This rod pushes a live breaker contact from an earthed drive, at 40.5 kV. It joins two metal fittings whose faces lie 370 mm apart, on one vertical axis. Each fitting can take up to 47 mm of the rod. The upper one is 38 mm in outside diameter; the lower one narrows to 32 mm, starting 10 mm below its face.

With the breaker closed, the rod carries 2.9 kN in compression. When the contacts part it is jerked the other way, 10,000 times in its life, and it must not work loose. A silicone jacket with sheds will be moulded over the whole length between the faces, so leave that surface plain. The air round it is dry, between -40 °C and the heat of the live end. We need 900 a year.

Pultruded glass fibre insulates, and its fibres run along the load. I start from 32 mm round rod and only turn the ends.

Each end gets a 40 mm tenon, threaded M24 x 2 and set in epoxy. Thread and glue together take the jerks without play. A 24 mm thread leaves 4 mm of wall in the 32 mm part of the lower fitting. The shoulder from 32 to 24 mm seats on the fitting's face. It sets the 370 mm exactly and carries the push, so the thread doesn't have to. The thread stops 4 mm short of the shoulder, and each fitting's mouth is bored to 25 mm for the first 7 mm, so that the run-out doesn't hold the shoulder off.

Even on the tenon's root, about 21.5 mm, 2.9 kN is only 8 MPa. Buckling is remote: with a modulus of 40 GPa, π² x 40,000 x 51,500 / 370² gives about 150 kN.

The ends are chamfered by 1.5 mm to start the threads. The middle stays plain for the jacket. Turning needs no tool of its own at 900 a year.

CAD program (CadQuery, mm):

```python
"""Insulating rod. Its threaded tenons are screwed home in their fittings with epoxy. The lower shoulder is z = 0."""

import cadquery as cq

ROD_D, ROD_L = 32, 370  # between its fittings
ROD_THREAD = 24
ROD_TENON_L = 40

rod = cq.Workplane("XY").circle(ROD_D / 2).extrude(ROD_L)

result = (
    cq.Workplane("XY", origin=(0, 0, -ROD_TENON_L))
    .circle(ROD_THREAD / 2)
    .extrude(ROD_L + 2 * ROD_TENON_L)
    .edges("%CIRCLE")
    .chamfer(1.5)
    .union(rod)
)
```
